A bench robot's hollow base is closed at the back by a plate through which all lines enter. Origin: shoulder axis at bench level, x forward, y left; mm.

- Covers a window, y ±55 at z 27 to ±47 at z 132, in the face x −165. Side rims leave ±67.7 at z 6 and ±45.7 at z 146. The base's rear edge is rounded, from z 146 on the face to x −158 on the deck.
- Base threads M4 at (y, z) (±39, 139), (±57, 16), (0, 20); on the deck, z 154, at (x, y) (−150, ±28), (−96, 0).
- Conduit fitting M32, upright on the deck at x −133, above a slot 43 wide that runs out through the rear face and down into the window.
- At (y, z): air unions M12 (−37, 92 and 117), M10 (37, 92 and 117); sockets M16 (0, 100 and 129); D-sub (21, 106), upright.
- Gland plate: M4 at y −43.5 and 28.5, z 32 and 74; M25 and M20 lock nuts at y 8 and −27, z 53. Earth bolt M4 (19, 32).
- Comes off with everything plugged.
- 1,200 a year.

The conduit stands on the deck and the other lines enter from behind, yet all must come away together. So I make one plate with a tongue bent forward over the deck. It is 2 mm stainless steel, laser-cut with one bend. The bare metal needs no paint and gives the earth bolt clean contact.

The upright face tapers from 134 mm to 90 mm and keeps 0.7 mm from the rims. Its wide part stops at z 146, and the bend begins at 150, so only the 68 mm tongue is bent, at 4 mm inside radius. The tongue has a 32.5 mm hole for the conduit fitting.

One egg-shaped window clears both gland nuts, so the gland plate can be fitted with its nuts on. Its four screws go into clinch nuts, because 2 mm of sheet is too thin for an M4 thread. They must be the hardened kind for stainless sheet; ordinary ones don't bite into it. The D-sub's two screw holes are drilled in a jig. Six 3 mm vents stand in a row at one side.

The model, in CadQuery:

```python
"""Rear plate."""

import math
import cadquery as cq


def polar(r, degrees, x=0, y=0):
    return x + r * math.cos(math.radians(degrees)), y + r * math.sin(math.radians(degrees))


CLEAR = {2.5: 2.9, 3: 3.4, 4: 4.5, 5: 5.5, 6: 6.6, 8: 9}
DECK = 154
BASE_REAR = -165
SHEET_T = 2
GLAND_X = -133
DECK_TAPS = [(-150, 28), (-150, -28), (-96, 0)]
REAR_TAPS = [(39, 139), (-39, 139), (57, 16), (-57, 16), (0, 20)]
REAR_FACE = BASE_REAR - SHEET_T
REAR_PLATE = [(67, 6), (45, 146)]
TONGUE_HALF, TONGUE_END, BEND_R = 34, -90, 4
REAR_AIR_6, REAR_AIR_4 = [(-37, 117), (-37, 92)], [(37, 117), (37, 92)]
PROBE_SOCKET, USER_SOCKET, REAR_DSUB, SOCKET_THREAD = (0, 129), (0, 100), (21, 106), 16
VENTS, VENT_D = [(44, 31 + 10 * k) for k in range(6)], 3
POWER_GLAND, DATA_GLAND = (8, 53), (-27, 53)
GLAND_PLATE_AT = (-7.5, 53)
PLATE_EARTH = (19, 32)
GLAND_WINDOW = (15.5, 18.5)  # radii round the two glands' nuts
GLAND_PLATE_SCREWS = [(GLAND_PLATE_AT[0] + y, GLAND_PLATE_AT[1] + z) for y in (-36, 36) for z in (-21, 21)]
AIR_THREAD = {6: 12, 4: 10}
CONDUIT_THREAD = 32
DSUB_PITCH = 25
DSUB_CUT = (20, 11.4)
CLINCH_D = 5.4
REAR_DSUB_HOLES = [(REAR_DSUB[0], REAR_DSUB[1] + s * DSUB_PITCH / 2) for s in (1, -1)]


def egg(plane, z, x0, r0, x1, r1):
    """Two circles in a row, joined by tangent lines."""
    a = math.degrees(math.acos((r0 - r1) / (x1 - x0)))
    p, q = polar(r0, a, x0, z), polar(r1, a, x1, z)
    return (
        plane.moveTo(*p)
        .threePointArc((x0 - r0, z), (p[0], 2 * z - p[1]))
        .lineTo(q[0], 2 * z - q[1])
        .threePointArc((x1 + r1, z), q)
        .close()
    )


def rear_face():
    """The rear plate's upright face up to its bend, drawn in (y, z)."""
    (half0, z0), (half1, z1) = REAR_PLATE
    face = (
        cq.Workplane("YZ", origin=(REAR_FACE, 0, 0))
        .polyline([
            (-half0, z0), (half0, z0), (half1, z1), (TONGUE_HALF, z1),
            (TONGUE_HALF, DECK - BEND_R), (-TONGUE_HALF, DECK - BEND_R),
            (-TONGUE_HALF, z1), (-half1, z1),
        ])
        .close()
        .extrude(SHEET_T)
        .edges("|X")
        .filter(lambda e: abs(e.Center().y) > TONGUE_HALF + 1)
        .fillet(5)
    )
    for points, d in (
        (REAR_TAPS + [PLATE_EARTH], CLEAR[4]),
        (REAR_AIR_6, AIR_THREAD[6] + 0.3),
        (REAR_AIR_4, AIR_THREAD[4] + 0.3),
        ([PROBE_SOCKET, USER_SOCKET], SOCKET_THREAD + 0.3),
        (VENTS, VENT_D),
        (GLAND_PLATE_SCREWS, CLINCH_D),
        (REAR_DSUB_HOLES, CLEAR[3]),
    ):
        face = face.pushPoints(points).circle(d / 2).cutBlind(SHEET_T)
    dsub = (
        cq.Workplane("YZ", origin=(REAR_FACE, *REAR_DSUB))
        .rect(DSUB_CUT[1], DSUB_CUT[0])
        .extrude(SHEET_T)
        .edges("|X")
        .fillet(2)
    )
    window = egg(
        cq.Workplane("YZ", origin=(REAR_FACE, 0, 0)),
        POWER_GLAND[1], DATA_GLAND[0], GLAND_WINDOW[0], POWER_GLAND[0], GLAND_WINDOW[1],
    ).extrude(SHEET_T)
    return face.cut(dsub).cut(window)


def rear_tongue():
    """The part of the rear plate that lies on the deck, drawn in (x, y)."""
    start = BASE_REAR + BEND_R
    return (
        cq.Workplane("XY", origin=(0, 0, DECK))
        .moveTo((start + TONGUE_END) / 2, 0)
        .rect(TONGUE_END - start, 2 * TONGUE_HALF)
        .extrude(SHEET_T)
        .edges("|Z and >X")
        .fillet(TONGUE_HALF - 2)
        .pushPoints(DECK_TAPS)
        .circle(CLEAR[4] / 2)
        .cutBlind(SHEET_T)
        .pushPoints([(GLAND_X, 0)])
        .circle((CONDUIT_THREAD + 0.5) / 2)
        .cutBlind(SHEET_T)
    )


def bend(x, z, r, t, half):
    """A quarter bend about (x, z), across the width of a sheet."""
    return (
        cq.Workplane("XZ")
        .moveTo(x, z + r)
        .threePointArc(polar(r, 135, x, z), (x - r, z))
        .lineTo(x - r - t, z)
        .threePointArc(polar(r + t, 135, x, z), (x, z + r + t))
        .close()
        .extrude(half, both=True)
    )


result = (
    rear_face()
    .union(bend(BASE_REAR + BEND_R, DECK - BEND_R, BEND_R, SHEET_T, TONGUE_HALF))
    .union(rear_tongue())
)
```
